A plastic strip roller in a slide's carriage hangs at each end on a fixed stub axle, 6,400 of which are needed a year. From the roller's end face outward, its 684 bearing (bore 4, width 4 mm) lies flush inside the roller; an aluminium wall begins at 1.5 mm, with a 5 H7 hole 17 mm long that opens into a seat 8 mm across and 1.5 mm deep; and a removable sheet cover lies over the seat. The load is under 15 N at 800 rpm, the roller grows 0.18 mm more than its frame over 20 K, and for service the axle must come out from the outside.

No screw or glue is needed, since the cover already shuts the hole. A head 7 mm across and 1.4 mm thick drops into the seat, and the cover keeps it there with 0.1 mm of play.

The shank is 4.98 mm for the wall, and steps down to a 3.98 mm journal for the bearing. The step ends 0.3 mm short of the bearing, so the roller can grow by 0.18 mm without being squeezed, yet the bearing can't creep out of the plastic. The journal is 4.3 mm long, which crosses that gap and fills the bearing's width.

A flush head gives fingers nothing to hold, so it has an M3 thread: any M3 screw draws the pin out. Journal, shank and the head's seat are turned in one chucking from 303 bar and so share one axis. The stainless steel needs no coating that could shed particles.

The model, in FreeCAD:

```python
"""Roller pin. A stub axle. Its head seats in the aluminium wall, which leaves the roller's bearing free to float on the journal. An M3 screw draws it out.

z runs outward from the shoulder between journal and shank, which lies 0.3 mm outside the roller's end face.
"""

import math
import FreeCAD as App
import Part
from FreeCAD import Vector

DRILL_POINT = 140
MOUTH = 0.3  # chamfer of tapped and reamed holes
ROLLER_L = 106
SMALL_BORE = 4
SMALL_W = 4
ROLLER_FLOAT = 0.3  # between each pin's shoulder and its bearing; the acetal roller grows 0.18 more than its frame over 20 K
PIN_D = 5
PIN_PLAY = 0.02
PIN_HEAD_D = 7
PIN_HEAD_T = 1.4
PIN_SEAT_DEPTH = 1.5
SHEET_T = 1.5
LID_W = 149
HORN_X = LID_W / 2 - SHEET_T
PIN_L, PIN_JOURNAL_L = HORN_X - PIN_SEAT_DEPTH - ROLLER_L / 2 - ROLLER_FLOAT, SMALL_W + ROLLER_FLOAT


def turned(corners):
    """A solid of revolution about z, from corners (radius, z)."""
    points = [Vector(x, 0, z) for x, z in corners]
    face = Part.Face(Part.makePolygon(points + points[:1]))
    return face.revolve(Vector(0, 0, 0), Vector(0, 0, 1), 360)


def tap_drill(d, pitch):
    return round(d - pitch, 1)


def tapped_hole(d, pitch, thread, drilled):  # depth of the thread and of the drilled hole
    """What one hole takes away; its mouth is at z = 0."""
    r = d / 2
    core = tap_drill(d, pitch) / 2
    point = core / math.tan(math.radians(DRILL_POINT / 2))
    return turned([(0, 0), (r + MOUTH, 0), (r, -MOUTH), (r, -thread),
                   (core, -thread), (core, -drilled), (0, -drilled - point)])


r, journal, head, top = (PIN_D - PIN_PLAY) / 2, (SMALL_BORE - PIN_PLAY) / 2, PIN_HEAD_D / 2, PIN_L + PIN_HEAD_T
pin = turned([(0, -PIN_JOURNAL_L), (journal - MOUTH, -PIN_JOURNAL_L), (journal, MOUTH - PIN_JOURNAL_L), (journal, 0), (r, 0), (r, PIN_L),
              (head, PIN_L), (head, top - MOUTH), (head - MOUTH, top), (0, top)])
pin = pin.cut(tapped_hole(3, 0.5, 5, 7).translated(Vector(0, 0, top)))

result = pin
Part.show(result)
```
